To narrow a spray gun's fan, a hand-turned spindle closes a 4.5 mm air hole whose mouth lies 12 mm below the face of its port, going from fully open to shut in about three turns. It runs in a bush with an M7 x 0.75 thread from 6 mm above that face to 1 mm below, then a 6.2 mm bore, a PTFE sleeve of 5.53 mm bore that should grip it by 0.07 mm, and an inner end 6.2 mm below the face, which must stop it from coming out. With the fan open, the knob's socket, 7.2 mm round with flats 5.75 mm apart, reaches from 9 to 11.5 mm above the face, and an M4 screw enters 5 mm through the knob; air reaches 7 bar, and 50,000 are made yearly.

Three turns of a 0.75 mm pitch give 2.25 mm of travel, which sets where the tip must stand when open. The tip is a 90° cone. After 2.25 mm its 4.5 mm diameter meets the hole's mouth, so the seat itself is the inward stop.

The shank is 5.6 mm, 0.07 mm over the sleeve's bore. That grip seals the air and holds the setting. A 4 mm groove just below the bush's inner end takes an E-ring, the outward stop. At 7 bar the air pushes out with only 17 N.

The head is 7 mm with the thread, and two flats 5.6 mm apart drive the knob. An M4 hole, threaded 6.2 mm deep, takes its screw and leaves 0.8 mm of wall at the flats. The stem is turned from free-cutting brass, and the flats are milled.

The model, in FreeCAD:

```python
"""Fan stem."""

import math
import FreeCAD as App
import Part
from FreeCAD import Vector

M4 = 4
M7 = 7
CLIPS = {4: (9, 0.7), 5: (11, 0.7)}  # DIN 6799: outside and thickness, by groove
POINT = math.tan(math.radians(31))  # height of a 118 degree drill point per mm of radius

FAN_FLOOR = 12
SEAT_D = 4.5
SPINDLE_D = 5.6
SPINDLE_CLIP = 4
FAN_STUD = 6.2
FAN_TRAVEL = 2.25
FAN_THREAD, FAN_FLAT_FROM, FAN_STEM_TOP, FAN_FLAT = 2.5, 8.7, 11.5, 2.8
FAN_STEM_TAP, FAN_STEM_DRILL = (M4, 6.2), (3.3, 8.3)  # diameter and depth


def shank(d, z0, z1, c0=0, c1=0):
    """A cylinder from z0 up to z1, chamfered by c0 and c1."""
    r = d / 2
    body = Part.makeCylinder(r, z1 - z0 - c0 - c1, Vector(0, 0, z0 + c0))
    if c0:
        body = body.fuse(Part.makeCone(r - c0, r, c0, Vector(0, 0, z0)))
    if c1:
        body = body.fuse(Part.makeCone(r, r - c1, c1, Vector(0, 0, z1 - c1)))
    return body


def clip_groove(d, face):
    """The groove for an E-ring that lies under this face."""
    width = CLIPS[d][1] + 0.1
    return shank(99, face - width, face).cut(shank(d, face - width, face))


def drilled(d, depth, top):
    """A drilled hole with its point, down from top."""
    point = d / 2 * POINT
    tip = Part.makeCone(0, d / 2, point, Vector(0, 0, top - depth - point))
    return shank(d, top - depth, top).fuse(tip)


seat = FAN_TRAVEL - FAN_FLOOR
tap_d, tap_depth = FAN_STEM_TAP

flats = [
    Part.makeBox(M7, 2, 5, Vector(-M7 / 2, y, FAN_FLAT_FROM))
    for y in (FAN_FLAT, -FAN_FLAT - 2)
]

stem = shank(M7, FAN_THREAD, FAN_STEM_TOP, (M7 - SPINDLE_D) / 2, 0.3)
stem = stem.fuse(shank(SPINDLE_D, seat - 1, FAN_THREAD, (SPINDLE_D - SEAT_D) / 2 + 1))
stem = stem.cut(clip_groove(SPINDLE_CLIP, -FAN_STUD))
stem = stem.cut(shank(tap_d, FAN_STEM_TOP - tap_depth, FAN_STEM_TOP))
stem = stem.cut(drilled(*FAN_STEM_DRILL, FAN_STEM_TOP))
for flat in flats:
    stem = stem.cut(flat)

result = stem.removeSplitter()
Part.show(result)
```
